When someone leans on the side of a 50 kg indoor robot, this part must meet the floor and stop it from tipping further. One hangs under each flank, 120 a year. It is fixed to the underside of a steel chassis plate, 70 mm above the floor, at a single M6 thread on its axis. It reaches the chassis through a 34 mm hole in a plastic skirt, whose underside is at least 31.8 mm above the floor. The robot's outer rim lies 32.6 mm outboard of the axis, and nothing may stand out past it. Ramp crests rise up to 8.9 mm under the robot and must not be touched. At worst the whole weight, 490 N, rests on the outer edge while it slides on a hard floor.

The further out the edge, the harder the robot is to tip, so the foot is 64 mm across and ends 0.6 mm inside the rim. Its underside hangs 9.5 mm above the floor, which clears the ramp crest by 0.6 mm.

Acetal slides on hard floors without marking them and turns cleanly from bar. The 30 mm stem leaves 2 mm all round in the skirt's hole. With 490 N acting 30 mm off the axis, plus friction of 0.3, it bends at 23.6 N m / 2,557 mm³ = 9 MPa, which is little for acetal.

A 13 mm bore from below takes the screw's head and washer up to an 8 mm web under the chassis. The foot is wider than the skirt's hole, so the skid goes on after the skirt and comes off before it. The foot's lower edge has a 2 mm chamfer.

CAD program (build123d, mm):

```python
"""Skid. Its stem passes the skirt and is screwed to the chassis; its foot stays within the rim.
z = 0 is the foot's underside, 9.5 mm above the floor; z points up to the chassis."""

from build123d import *

CLEAR = {3: 3.4, 3.5: 3.8, 4: 4.5, 5: 5.5, 6: 6.6}
CASTOR_H = 70
SKID_LOW = 9.5
SKID_FOOT = (64, 12)
SKID_STEM = 30
SKID_BORE = 13
SKID_WEB = 8


def chamfered(profile):
    """Corners (radius, z) of a turned section; a third number chamfers that corner."""
    out = []
    for k, (r, z, *size) in enumerate(profile):
        ways = [(Vector(*q[:2]) - Vector(r, z)).normalized() for q in (profile[k - 1], profile[(k + 1) % len(profile)])]
        out += [(round(r + w.X * size[0], 3), round(z + w.Y * size[0], 3)) for w in ways] if size else [(r, z)]
    return out


def turned(profile):
    """Revolves a section about z."""
    with BuildSketch(Plane.XZ, mode=Mode.PRIVATE) as section:
        Polygon(*chamfered(profile), align=None)
    revolve(section.sketch, Axis.Z)


SKID_H = CASTOR_H - SKID_LOW
SKID = [(SKID_BORE / 2, 0, 0.5), (SKID_FOOT[0] / 2, 0, 2), (SKID_FOOT[0] / 2, SKID_FOOT[1], 1), (SKID_STEM / 2, SKID_FOOT[1], 4), (SKID_STEM / 2, SKID_H, 0.5),
        (CLEAR[6] / 2, SKID_H), (CLEAR[6] / 2, SKID_H - SKID_WEB), (SKID_BORE / 2, SKID_H - SKID_WEB)]

with BuildPart() as skid:
    turned(SKID)

result = skid.part
```
